- Locks a drone's folding leg; two fingers draw it back to release the leg.
- The pin lies across the leg, parallel to the leg's hinge pin. Locked, its axis is 7.5 mm from the hinge; it slides 4 mm away from it.
- Leg: 12 mm wide, forked, with a 4 mm wide slot through both 2.95 mm cheeks.
- Between the cheeks stands a 6 mm thick bracket with a square tooth, which the pin drops behind.
- A spring of 2.8 mm outside diameter pushes on the middle of the pin with 3 to 6 N.
- The hinge pin's head and clip are 7 mm across, on the same faces of the leg.
- Worst load: ground drag of 2.5 N m about the hinge.
- It must not fall out. Greased; dust and grit. 800 a year.

Drag loads the pin with 2,500 / 7.5 = 333 N in its middle, while the cheeks hold it at both sides. Bending gives about 80 MPa in a 4 mm pin, so wear on the tooth matters more than strength. I turn it from 420 stainless steel, harden it and grind the shank to 3.97 mm, which slides freely in the 4 mm slot.

Fingers need something to pull at both ends. On one side the 7 mm head is 2.5 mm thick. On the other, the shank runs 2.5 mm past its groove. The head stays 0.5 mm clear of the hinge pin's head when locked.

A DIN 6799 clip in a 3.2 mm groove keeps the pin in. The groove begins 12.1 mm under the head and is 0.65 mm wide. The 0.6 mm clip bears on its far wall, which leaves 12.1 + 0.65 - 0.6 - 12 = 0.15 mm of play across the leg.

The part in FreeCAD (millimetres):

```python
"""Detent pin."""

import FreeCAD as App
import Part
from FreeCAD import Vector

RUN = 0.03
LEAD_IN = 0.3
LEG_W = 12
LEG_PLAY = 0.1
PIN_D = 4
PIN_HEAD_D = 7
CLIP_GROOVE_D = 3.2
CLIP_GROOVE = 0.65
DETENT_GRIP = 2.5

PIN_GROOVE = LEG_W + LEG_PLAY  # under the head
head = DETENT_GRIP
tail = DETENT_GRIP

r, end = (PIN_D - RUN) / 2, -PIN_GROOVE - CLIP_GROOVE - tail

pin_head = Part.makeCylinder(PIN_HEAD_D / 2, head - LEAD_IN)
head_lead = Part.makeCone(PIN_HEAD_D / 2, PIN_HEAD_D / 2 - LEAD_IN, LEAD_IN, Vector(0, 0, head - LEAD_IN))
shank = Part.makeCylinder(r, PIN_GROOVE, Vector(0, 0, -PIN_GROOVE))
groove = Part.makeCylinder(CLIP_GROOVE_D / 2, CLIP_GROOVE, Vector(0, 0, -PIN_GROOVE - CLIP_GROOVE))
pin_tail = Part.makeCylinder(r, tail - LEAD_IN, Vector(0, 0, end + LEAD_IN))
tail_lead = Part.makeCone(r - LEAD_IN, r, LEAD_IN, Vector(0, 0, end))

result = pin_head.multiFuse([head_lead, shank, groove, pin_tail, tail_lead]).removeSplitter()
Part.show(result)
```
